Design the bed of a belt-driven linear axis with 300 mm stroke. It carries 12 kg and stalls at 125 N. Datum: mid-stroke, on the floor that the rails sit on; y along the stroke.

- Two rails, 12 wide and 420 long, at x ±28, with M3 holes every 25 from y −200 to 200. Their blocks clear the floor by 3.
- The saddle passes over the sides at z 13.
- A NEMA 23 motor with M4 threads in its flange hangs below at y 261, shaft up. It shifts 5 forward to lay the endless belt and 2 back to tension it.
- Idler with M4 screw at y −279; stop pins with M5 studs at y ±171.
- Home sensor: M3 screw at (28, −226), lead through a 7 mm grommet at (18, −246).
- The bed lies on a deck, over M4 threads at x ±17.5, y −317, 70 and 325.
- End plates lie against the ends, at y −327 and 335, and have 3.4 holes at x ±39, z −1. They carry a cover over the saddle, x ±51, with its edges at z 20.

Room: y −335 to 350, x ±60. Solder splashes about. 300 a year.

A long part with one section and two accurate seats suits an extrusion. The bed is 6063-T6, sawn to 662 and 102 wide, with extra stock where the rails lie.

Both seats and the shoulder are milled in one setting, so the rails lie in one plane. The shoulder at x 34 is 2.2 high and passes under the blocks, which clear the floor by 3. It makes the first rail straight. The other rail has 0.5 of side room and is set by running the saddle along, so the two don't fight each other.

The floor is 5 thick, ten turns of M3 thread; each rail has nine screws, every 50. The motor's pilot and screw holes are slots that allow 5 forward and 2 back.

Side walls rise to 11.5, which leaves 1.5 under the saddle. With the cover above they keep most splashes out; a slot of 8.5 stays open along each side for the saddle. The end plates' M3 threads are tapped 8 deep into the ends.

The part in build123d (millimetres):

```python
"""Y bed. Both rail seats and the shoulder beside the right one are milled in one setting."""

import math
from build123d import *

DOWN = (0, 0, -1)
BACK = (0, 1, 0)
FRONT = (0, -1, 0)
CUT = Mode.SUBTRACT
PITCH = {3: 0.5, 4: 0.7, 5: 0.8, 6: 1, 8: 1.25}
CLEAR = {3: 3.4, 4: 4.5, 5: 5.5, 6: 6.6, 8: 9}
NEMA23_HOLES = 47.14
NEMA23_PILOT = 38.1
SLACK, TAKE_UP = 5, 2  # a motor shifts in to let its belt over the flanges, and out to tension it
RAIL_W = 12
RAIL_PITCH = 25
CLAMP_L = 30
STOP_PIN_D = 12
SENSOR_HOLE = 12
SENSOR_OFF = 4


def grid(xs, ys):
    return [(x, y) for x in xs for y in ys]


def pair(half, middle=0):
    return middle - half, middle + half


def square(side, x=0, y=0):
    return grid(pair(side / 2, x), pair(side / 2, y))


def on_z(z, points):
    return [(x, y, z) for x, y in points]


def on_y(y, points):
    return [(x, y, z) for x, z in points]


BASE_FRONT = -22
MEMBER_Y = (-2, 385, 640)
MODULE_HALF = 51
Y_STROKE = 300
Y_MID = 305
Y_DRIVE = dict(stroke=Y_STROKE, motor=261, idler=-279, wall=5)
Y_RAIL = dict(length=420, holes=17, every=2, aside=130)
RAIL_X, SHOULDER_H, RAIL_FREE = 28, 2.2, 0.5  # the first rail lies against a shoulder; the second is free, and is set by running the slide along
BED_WALL_TOP = 11.5
MODULE_Y = (BASE_FRONT - Y_MID, 640 - Y_MID)
BED_PORTS = grid(pair(39), [-1])
BED_SCREW_X, BED_SCREW_Y = pair(17.5), -10
BED_SCREWS = grid(BED_SCREW_X, [y + BED_SCREW_Y - Y_MID for y in MEMBER_Y])
Y_SENSOR, Y_SENSOR_HOLE = Pos(RAIL_X, -Y_RAIL["length"] / 2 - SENSOR_OFF) * Rot(0, 0, 180), (18, -246)


def outline(points):
    """A face through (x, y) or (x, y, corner radius)."""
    corners = []
    for before, here, after in zip(points[-1:] + points[:-1], points, points[1:] + points[:1]):
        p, r = Vector(*here[:2]), here[2] if len(here) > 2 else 0
        u, v = (Vector(*before[:2]) - p).normalized(), (Vector(*after[:2]) - p).normalized()
        half = math.radians(u.get_angle(v)) / 2
        corners.append([p + u * (r / math.tan(half)), p + (u + v).normalized() * (r / math.sin(half) - r), p + v * (r / math.tan(half))] if r else [p])
    edges = []
    for here, after in zip(corners, corners[1:] + corners[:1]):
        if len(here) == 3:
            edges.append(Edge.make_three_point_arc(*here))
        if (after[0] - here[-1]).length > 1e-6:
            edges.append(Edge.make_line(here[-1], after[0]))
    return Face(Wire(edges))


def rectangle(us, vs, r=0):
    return [(us[0], vs[0], r), (us[1], vs[0], r), (us[1], vs[1], r), (us[0], vs[1], r)]


def symmetric(half):
    """An outline from its right half."""
    return half + [(-p[0], *p[1:]) for p in reversed(half)]


def prism(axis, span, *outlines, mode=Mode.ADD):
    """Extrudes outlines along an axis: (y, z) along X, (x, z) along Y, (x, y) along Z."""
    low, high = sorted(span)
    plane = {"X": Plane.YZ.offset(low), "Y": Plane.XZ.offset(-high), "Z": Plane.XY.offset(low)}[axis]
    extrude([plane * outline(o) for o in outlines], amount=high - low, dir=plane.z_dir, mode=mode)


def block(xs, ys, zs, r=0, mode=Mode.ADD):
    prism("Z", zs, rectangle(xs, ys, r), mode=mode)


def facing(point, way):
    return Plane(point, z_dir=way).location


def rod(points, way, d, length, mode=Mode.ADD):
    with Locations(*[facing(p, way) for p in points]):
        Cylinder(d / 2, length, align=(Align.CENTER, Align.CENTER, Align.MIN), mode=mode)


def drill(points, way, d, depth):
    rod(points, way, d, depth, CUT)


def tap_blind(points, way, m, depth):
    """A blind thread, with the core hole three pitches deeper."""
    drill(points, way, m, depth)
    drill(points, way, m - PITCH[m], depth + 3 * PITCH[m])


def spot(place, *point):
    """Where a point of a placed frame lies."""
    return tuple((place * Pos(*point)).position)


def rail_holes(rail, used=True):
    count = rail["holes"]
    return [(k - (count - 1) / 2) * RAIL_PITCH for k in range(count) if not used or k % rail["every"] == 0]


def stop_spots(drive):
    return grid([0], pair((drive["stroke"] + CLAMP_L + STOP_PIN_D) / 2))


def motor_slots(place, pilot, holes, m, wall):
    """The slots in which a motor shifts along y to tension its belt, cut down from the place."""
    slots = [rectangle(pair(d / 2, x), (y - d / 2 - SLACK, y + d / 2 + TAKE_UP), d / 2) for d, (x, y) in [(pilot + 0.2, (0, 0))] + [(CLEAR[m], p) for p in square(holes)]]
    extrude([place * outline(s) for s in slots], amount=wall, dir=DOWN, mode=CUT)


def drive_seats(drive, sensor, lane=Location()):
    """What a rail floor needs for one belt drive: motor slots, and threads for idler, stop pins and home sensor."""
    motor_slots(lane * Pos(0, drive["motor"]), NEMA23_PILOT, NEMA23_HOLES, 4, drive["wall"])
    drill([spot(lane, *p) for p in stop_spots(drive)], DOWN, 5, drive["wall"])
    drill([spot(lane, 0, drive["idler"])], DOWN, 4, drive["wall"])
    drill([spot(sensor, 0, SENSOR_HOLE)], DOWN, 3, drive["wall"])


wall, edge = Y_DRIVE["wall"], RAIL_X + RAIL_W / 2
with BuildPart() as part:
    prism("Y", MODULE_Y, symmetric([(MODULE_HALF, -wall), (MODULE_HALF, 3), (MODULE_HALF - 0.8, 4), (MODULE_HALF, 5), (MODULE_HALF, BED_WALL_TOP, 0.5),
                                    (47.5, BED_WALL_TOP, 0.5), (47.5, SHOULDER_H, 1), (edge + RAIL_FREE, SHOULDER_H), (edge + RAIL_FREE, 0)]))
    block((edge, edge + RAIL_FREE), MODULE_Y, (0, SHOULDER_H))
    drive_seats(Y_DRIVE, Y_SENSOR)
    drill(on_z(0, grid(pair(RAIL_X), rail_holes(Y_RAIL))), DOWN, 3, wall)
    drill(on_z(0, BED_SCREWS), DOWN, CLEAR[4], wall)
    drill(on_z(0, [Y_SENSOR_HOLE]), DOWN, 7, wall)
    for y, way in zip(MODULE_Y, (BACK, FRONT)):
        tap_blind(on_y(y, BED_PORTS), way, 3, 8)

result = part.part
```
